This connector joins five soft air tubes, 3 mm bore and 4 or 5 mm outside, to a controller, and users pull it out by hand. We need 40,000 a year.

Measure from the controller's wall face, inward. The socket's pocket is 34.7 x 7.9 mm and free to 5 mm deep. Behind it five O-rings, 3 x 1.5 mm, sit at 6.5 mm pitch in glands of 5.5 mm diameter, from 6 to 8 mm deep; clearance holes of 3.4 mm run on to 8.6 mm. A key 1.9 mm wide hangs from the roof, 3.25 mm to the left of the middle as one faces the wall, down to 2.8 mm above the axis. Each side wall has a window 3.8 mm high, with a square ledge 2.4 mm deep that faces inward.

Pressure reaches 150 kPa, suction 55 kPa. It must go in one way up only, and never blow out.

Five noses of 3.1 mm squeeze the 1.5 mm cords to 1.2 mm, a fifth. At 150 kPa they push the plug out with 5 x 7.5 mm² x 0.15 MPa = 6 N, too much to leave to friction, so two arms latch behind the ledges.

The arms are 1.3 mm thick and rooted at the rear, which leaves about 17 mm of free length to the teeth. Pads 8 mm outside the wall let two fingers pinch them in. Acetal suits arms that flex at every use and noses that slide through rubber.

It is injection moulded. One slide forms the noses whole, so no mould seam crosses a seal. Pins from both ends core the air ways and meet inside the body; their draft narrows the ways from 1.6 mm at the ends to 1.3 mm there.

Pockets between the ways keep the body's walls to about 1 to 3 mm, and one of them opens at the front as the keyway. The thickest walls, above and below the ways, may sink a little, but nothing seals there. Barbs of 3.9 mm, with 2.6 mm tips that lead into the bore, hold the tubes.

The model, in CadQuery:

```python
"""Plug. Y points out of the wall from its face, so depths in the socket are negative; Z is up from the noses' axis, and X to the left as one faces the wall."""

import math
import cadquery as cq

BARB_D, BARB_L, BARB_TIP, AIR_D = 3.9, 5, 2.6, 1.6  # for tube of 3 bore, which the tip leads into
DRAFT = 0.6
LEAN = math.tan(math.radians(DRAFT))
PORT_PITCH = 6.5
WAYS = [(k - 2) * PORT_PITCH for k in range(5)]
PLUG_W, PLUG_H, PLUG_IN, PLUG_OUT = 34.2, 7.4, 5, 16
EAR_Y = (-3.9, -2.4)
NOSE_D = 3.1
NOSE_L = 3.4
KEY_H = 0.9
KEYWAY_W = 2.4
LEAD_IN = 0.8
PIN_JOINT = 6  # where the two bores of a way meet
NOSE_ROOT = 0.1 - PLUG_IN  # the noses start inside the drafted front face
LATCH_T, LATCH_H, LATCH_GAP, LATCH_ROOT = 1.3, 6, 1, 1.6
PINCH_AT, PINCH_L, PINCH_H = 8, 3, 1.5  # the pads: from the wall, length, height
TOOTH_H, TOOTH, TOOTH_PLAY = 3, 0.75, 0.15


def outline(points, origin=(0, 0, 0)):
    """A closed polygon to extrude or revolve."""
    return cq.Workplane("XY", origin=origin).polyline(points).close()


def barb(root, sign=1, plain=False):
    """A tube barb as (x, radius), from its root to its tip. A plain one only tapers: its tube is caught between two parts."""
    r = BARB_D / 2
    ridge = [(BARB_L - 1.3, r - 0.15)] if plain else [(BARB_L - 2.4, r - 0.3), (BARB_L - 2.4, r)]
    return [(root + sign * x, y) for x, y in [(0, r - 0.1), *ridge, (BARB_L, BARB_TIP / 2)]]


def along_y(points):
    """A solid of revolution about Y from (y, radius)."""
    return outline([(r, y) for y, r in points]).revolve(360, (0, 0, 0), (0, 1, 0))


def nipple(root, sign=1, plain=False):
    """A barb along Y, reaching 1 into the wall that it stands on."""
    return along_y([(root - sign, 0), (root - sign, BARB_D / 2 - 0.1), *barb(root, sign, plain), (root + sign * BARB_L, 0)])


def bore(d, start, end):
    """An air way along Y, narrowing toward its end."""
    return along_y([(start, 0), (start, d / 2), (end, d / 2 - abs(end - start) * LEAN), (end, 0)])


def latch():
    """The arm on the plug's +X side, with its finger pad and its tooth."""
    outer, inner, tip, root, face = PLUG_W / 2, PLUG_W / 2 - LATCH_T, 0.3 - PLUG_IN, PLUG_OUT - LATCH_ROOT, EAR_Y[1] - TOOTH_PLAY
    near, far = PINCH_AT - PINCH_L / 2, PINCH_AT + PINCH_L / 2
    arm = (
        outline([(inner, tip), (outer - 0.4, tip), (outer, tip + 0.6), (outer, near - 1), (outer + PINCH_H, near), (outer + PINCH_H, far), (outer, far + 0.5), (outer, PLUG_OUT - 0.1),
                 (inner - LATCH_GAP - 0.5, PLUG_OUT - 0.1), (inner - LATCH_GAP - 0.5, root), (inner, root)], (0, 0, -LATCH_H / 2))
        .extrude(LATCH_H)
        .edges("|Z")
        .filter(lambda e: e.Center().y > 3 and e.Center().x > inner - 0.1)
        .fillet(0.5)
    )
    tooth = outline([(outer - 0.4, tip), (outer + TOOTH, face - 0.3), (outer + TOOTH, face), (outer - 0.4, face)], (0, 0, -TOOTH_H / 2)).extrude(TOOTH_H)
    return arm.union(tooth)


part = (
    cq.Workplane("XY", origin=(0, (PLUG_OUT - PLUG_IN) / 2, 0))
    .rect(PLUG_W - 2 * (LATCH_T + LATCH_GAP), PLUG_IN + PLUG_OUT)
    .extrude(PLUG_H / 2, taper=DRAFT)
)
part = part.union(part.mirror("XY"))
part = part.faces("|Z").edges("not >Y").chamfer(LEAD_IN)
part = part.union(latch()).union(latch().rotate((0, 0, 0), (0, 1, 0), 180))

# pockets between the ways, above and below; the outer ones run out between ribs, and an inner one at the nose as the keyway
for side in (1, -1):
    for start, end in ((1.6 - PLUG_IN, 2.3), (3.6, PLUG_OUT + 1)):
        part = part.cut(
            cq.Workplane("XY", origin=(0, (start + end) / 2, side * PLUG_H / 2))
            .rarray(PORT_PITCH, 1, 4, 1)
            .rect(KEYWAY_W, end - start)
            .extrude(-side * 2.9)
        )
half = KEYWAY_W / 2
flank = [(half + LEAD_IN, -PLUG_IN), (half, LEAD_IN - PLUG_IN), (half, 2 - PLUG_IN)]
part = part.cut(outline(flank + [(-x, y) for x, y in flank[::-1]], (PORT_PITCH / 2, 0, PLUG_H / 2)).extrude(-(KEY_H + 0.3)))

r, tip = NOSE_D / 2, -PLUG_IN - NOSE_L
nose = along_y([(NOSE_ROOT, 0), (NOSE_ROOT, r), (tip + 0.6, r), (tip, r - 0.35), (tip, 0)])
for x in WAYS:
    part = part.union(nose.translate((x, 0, 0)))
    part = part.union(nipple(PLUG_OUT).translate((x, 0, 0)))
    part = part.cut(bore(AIR_D, tip, PIN_JOINT).translate((x, 0, 0)))
    part = part.cut(bore(AIR_D, PLUG_OUT + BARB_L, PIN_JOINT).translate((x, 0, 0)))

result = part
```
